Beside an exoskeleton wearer's left waist, the edge of the metal back plate and the root of the belt lie open. A side shield is to cover them. Datum: floor level below the hip axis; x forward, y left, z up, in mm.
- The backpack's side wall is at y = 169. It ends at x = −222 above z = 1128, and further back below, where a hose window must stay open. The shield continues the wall flush.
- The back plate's front face is at x = −200, with M4 threads at y = 135, z = 1035 and 1095.
- The belt, z = 1015 to 1065, lies on the back plate's front face out to y = 55. From there it bends forward at a radius of 95, and its outer face reaches y = 150 at x = −105. Leave it free.
- Leg hoses pass below, up to z = 1000.
- It may reach forward to x = −80 and up to z = 1140.
- It takes bumps from the wearer's arm, and no other load.
- Five a year.

The shield only has to cover and survive bumps, so a 2 mm PA12 shell will do. I print it, since five a year do not pay for a mould, and the shell and its mounting flange come out as one piece.

The shell is 9 mm deep, from y = 160 to 169. Its face continues the backpack's side, and 10 mm stays free outside the belt. It reaches from x = −221 to −87 and stays above z = 1004, clear of the hoses.

Bevelled walls along the front and bottom stiffen the face and leave no sharp edge toward the wearer's arm. The rear edge and the short level edge on top keep only a lip, which ends at y = 163. The rear edge's upper end meets the backpack, and below that the hose window stays open.

A 4 mm flange turns inward and lies flat on the back plate. Two M4 screws go in from the front, so the shield comes off without opening the backpack. The belt crosses 36 mm in front of the lower screw's head, and is pushed aside for the key.

CAD program (FreeCAD, mm):

```python
"""Wing left."""

import math
import FreeCAD as App
import Part
from FreeCAD import Vector

BACK_PLATE_X = -203
BACK_PLATE = 3
WALL = 2
PACK_SECTION = [(150, 940, 0), (169, 1080, 200), (169, 1445, 60), (128, 1570, 0)]
PACK_HALF = PACK_SECTION[1][0]
WING = [(-221, 1138, 3, 1, False), (-180, 1138, 10, 6, True), (-152, 1108, 40, 6, True), (-87, 1078, 14, 6, True), (-87, 1036, 20, 6, True), (-116, 1012, 25, 6, True), (-203, 1004, 4, 1, False)]
WING_SCREWS = [(135, 1035), (135, 1095)]


def outline(corners, y):
    """A closed wire at y through corners (x, z, radius)."""
    points, arcs = [Vector(c[0], y, c[1]) for c in corners], []
    for k, here in enumerate(points):
        back = (points[k - 1] - here).normalize()
        on = (points[(k + 1) % len(points)] - here).normalize()
        radius = corners[k][2]
        half = back.getAngle(on) / 2
        run = radius / math.tan(half)
        middle = here + (back + on).normalize() * (radius / math.sin(half) - radius)
        arcs.append((here + back * run, middle, here + on * run))
    edges = []
    for (first, middle, last), following in zip(arcs, arcs[1:] + arcs[:1]):
        edges.append(Part.Arc(first, middle, last).toShape())
        edges.append(Part.LineSegment(last, following[0]).toShape())
    return Part.Wire(edges)


def inset(corners, by):
    """The corners with each edge moved inward by its own distance."""
    points = [Vector(c[0], c[1], 0) for c in corners]
    sense = math.copysign(1, sum(a.cross(b).z for a, b in zip(points, points[1:] + points[:1])))
    ways = [(b - a).normalize() for a, b in zip(points, points[1:] + points[:1])]
    moved = []
    for k, point in enumerate(points):
        turn = ways[k - 1].cross(ways[k]).z * sense
        corner = point + (ways[k] * by[k - 1] - ways[k - 1] * by[k]) * (1 / turn)
        radius = max(corners[k][2] - math.copysign(1, turn) * (by[k - 1] + by[k]) / 2, 1.5)
        moved.append((corner.x, corner.y, radius))
    return moved


def armour(corners, rim, half, depth, wall=0):
    """A faceted cover from its rim to its side face, with each edge's bevel running over depth; with wall, the room inside."""
    levels = [(rim - bool(wall), 0, 1), (half - depth - 0.4 * wall, 0, 1), (half - 0.3 * depth - 0.85 * wall, 0.4, 0.6), (half - wall, 1, 0.3)]
    wires = [outline(inset(corners, [c[3] * part + wall * lean for c in corners]), y) for y, part, lean in levels]
    return Part.makeLoft(wires, True, True)


def armour_shell(corners, rim, half, depth):
    """The cover, hollowed. Along an edge marked False the wall is cut away up to the bevel, and a lip stays."""
    shell = armour(corners, rim, half, depth).cut(armour(corners, rim, half, depth, WALL))
    opening = inset(corners, [WALL + 0.2 if c[4] else -1 for c in corners])
    opening = [(x, z, r if corners[k][4] == corners[k - 1][4] else 1) for k, (x, z, r) in enumerate(opening)]
    face = Part.Face(outline(opening, rim - 1))
    return shell.cut(face.extrude(Vector(0, half - depth + 0.2 - (rim - 1), 0))).removeSplitter()


def make_wing_left():
    front = BACK_PLATE_X + BACK_PLATE
    wing = armour_shell(WING, PACK_HALF - 9, PACK_HALF, 6)
    plate = Part.makeBox(4, PACK_HALF - 1 - 124, 1108 - 1022, Vector(front, 124, 1022))
    plate = plate.makeFillet(1, [e for e in plate.Edges if e.BoundBox.YMax < 125 and e.BoundBox.XLength > 3])
    wing = wing.fuse(plate).removeSplitter()
    for y, z in WING_SCREWS:
        wing = wing.cut(Part.makeCylinder(4.5 / 2, 4, Vector(front, y, z), Vector(1, 0, 0)))
    return wing


result = make_wing_left()
Part.show(result)
```
